A navigation scanner stands on a post at the top of a truck's mast. It needs a foot that can be levelled and that doesn't rock.

Measure forward from the post's centre. Four M8 studs rise from the mast's bridge at 59 and 98 mm, 72 mm either side of the centreline. Nuts above and below the foot will set its tilt. The post's end is 55 mm in diameter, with three M6 threads on a 19 mm radius, one of them straight ahead, and it is screwed on from below. The bridge ends 45 mm ahead of the post's centre, so the post hangs out behind it. When the mast is raised, its lift chains run past the foot, 117 mm ahead of the post's centre and from 83 mm out on either side; the foot must stay clear of them.

Post and scanner weigh 1.8 kg, with their centre of gravity 108 mm above the foot. Braking at 0.3 g must not tilt them by more than 0.1°. The truck works indoors. 200 a year.

Stiffness decides here, as the load is tiny. A flat plate of 6 mm S235 is enough. Braking gives 1.8 × 9.81 × 0.3 × 0.108 = 0.6 N m. Over the 59 mm overhang that tilts the post by about 0.004°, far below the 0.1° allowed.

The plate is 174 mm long. Its front edge, 112 mm ahead of the post's centre, stays 5 mm behind the lift chains. It is 172 mm wide at the studs, which leaves 14 mm outside their centres, and it narrows to 110 mm behind the post, where only the three post screws need material.

The stud holes are 9 mm for M8, so the plate can tilt a little on its nuts without binding. The post's holes are 6.6 mm.

It is laser-cut in one piece with 8 mm corner radii. Having no bends, it starts flat, which helps when the scanner is levelled.

CAD program (build123d, mm):

```python
"""Lidar base, the foot of the scanner's post. y runs forward, with the post's centre at y = 600; the underside lies on z = 0."""

import math
from build123d import *

MIDDLE_TIE_FACE = 712  # the foot's front edge, flush with the bridge's
LIDAR_Y = 600
LIDAR_BASE_T = 6
LIDAR_STUDS = [(s * 72, y) for s in (1, -1) for y in (659, 698)]
POST_BOLT_R = 19
CUT = Mode.SUBTRACT
UP = (0, 0, 1)
ON_BASE = (Align.CENTER, Align.CENTER, Align.MIN)
CLEARANCE = {3: 3.4, 4: 4.5, 5: 5.5, 6: 6.6, 8: 9, 10: 11, 12: 13.5, 16: 17.5}


def rod(d, starts, way, length, mode=Mode.ADD):
    """A round feature from each start, along way."""
    with Locations(*[Plane(start, z_dir=way).location for start in starts]):
        Cylinder(d / 2, length, align=ON_BASE, mode=mode)


def drill(d, starts, way, depth):
    rod(d, starts, way, depth, CUT)


def outline(corners, plane=Plane.XY):
    """A face through corners (u, v) or (u, v, radius)."""
    with BuildSketch() as face:
        with BuildLine():
            Polyline(*[c[:2] for c in corners], close=True)
        make_face()
        for u, v, radius in (c for c in corners if len(c) == 3):
            fillet(face.vertices().sort_by_distance((u, v, 0))[0], radius)
    return plane * face.sketch


def both_sides(half):
    return half + [(-c[0], *c[1:]) for c in reversed(half)]


def circle_of(radius, count, phase=0):
    return [(radius * math.cos(a), radius * math.sin(a)) for a in (math.radians(phase + 360 * k / count) for k in range(count))]


def at_z(points, z):
    return [(x, y, z) for x, y in points]


POST_HOLES = circle_of(POST_BOLT_R, 3, 90)

with BuildPart() as base:
    extrude(outline(both_sides([(55, LIDAR_Y - 62, 8), (86, LIDAR_Y + 40, 8), (86, MIDDLE_TIE_FACE, 8)])), LIDAR_BASE_T, dir=UP)
    drill(CLEARANCE[8], at_z(LIDAR_STUDS, 0), UP, LIDAR_BASE_T)
    drill(CLEARANCE[6], [(x, LIDAR_Y + y, 0) for x, y in POST_HOLES], UP, LIDAR_BASE_T)

result = base.part
```
